A 1.05 kg battery pack rides in the back box of a wearable robot and must stay against the box's sheet metal deck while the wearer walks, bends and sits; it may have to hang its full 10 N from whatever holds it. The pack is 150 mm wide and stands 46 mm off the deck. A self-adhesive foam strip, 120 × 25 × 3 mm, goes on top of it. M4 threads lie behind holes in the deck, 89 mm either side of the pack's middle. Leads pass 9 mm above the deck outside the pack, and others cross 64 mm above the deck. The fitter has to be able to take the pack out with a hand key. We build 100 robots a year.

A hat-shaped strip does this with one flat blank and four folds. I cut it by laser from 1.5 mm 5052-H32, which folds at a 1.5 mm inside radius without cracking.

Inside it is 48 mm high. The pack and the loose foam come to 49 mm, so the foam is squeezed by a third and presses the pack down without rattle. Each side has 0.5 mm of air, which takes up the folding error.

The feet reach out to 196 mm overall and lie flat under the leads. Their holes are 5.2 mm for M4 screws, since four folds add up their errors between one hole and the other. The strip is 30 mm wide, a little more than the foam. The feet are folded first, while the blank is still flat enough to lay against the stop.

CAD program (CadQuery, mm):

```python
"""Battery strap."""

import cadquery as cq

CHASSIS_T = 1.5
BEND_R = 1.5
BATTERY_SCREWS = [(-89, -45), (89, -45)]
BATTERY, BATTERY_STRAP_W, BATTERY_STRAP_L = (150, 72, 46), 30, 196

STRAP_RISE = BATTERY[2] + 2  # over a 3 mm foam strip, squeezed by a third

t, inner, end = CHASSIS_T, BATTERY[0] / 2 + 0.5, BATTERY_STRAP_L / 2
outer_r = BEND_R + t

# Half of the bent section, mirrored about the middle of the battery
strap = (
    cq.Workplane("XZ")
    .moveTo(0, STRAP_RISE)
    .lineTo(inner - BEND_R, STRAP_RISE)
    .tangentArcPoint((BEND_R, -BEND_R))
    .lineTo(inner, outer_r)
    .tangentArcPoint((outer_r, -outer_r))
    .lineTo(end, 0)
    .lineTo(end, t)
    .lineTo(inner + outer_r, t)
    .tangentArcPoint((-BEND_R, BEND_R))
    .lineTo(inner + t, STRAP_RISE - BEND_R)
    .tangentArcPoint((-outer_r, outer_r))
    .lineTo(0, STRAP_RISE + t)
    .mirrorY()
    .extrude(BATTERY_STRAP_W / 2, both=True)
)

# Screw holes through the feet
screw_holes = (
    cq.Workplane("XY")
    .pushPoints([(x, 0) for x, _ in BATTERY_SCREWS])
    .circle(5.2 / 2)
    .extrude(t)
)

result = strap.cut(screw_holes)
```
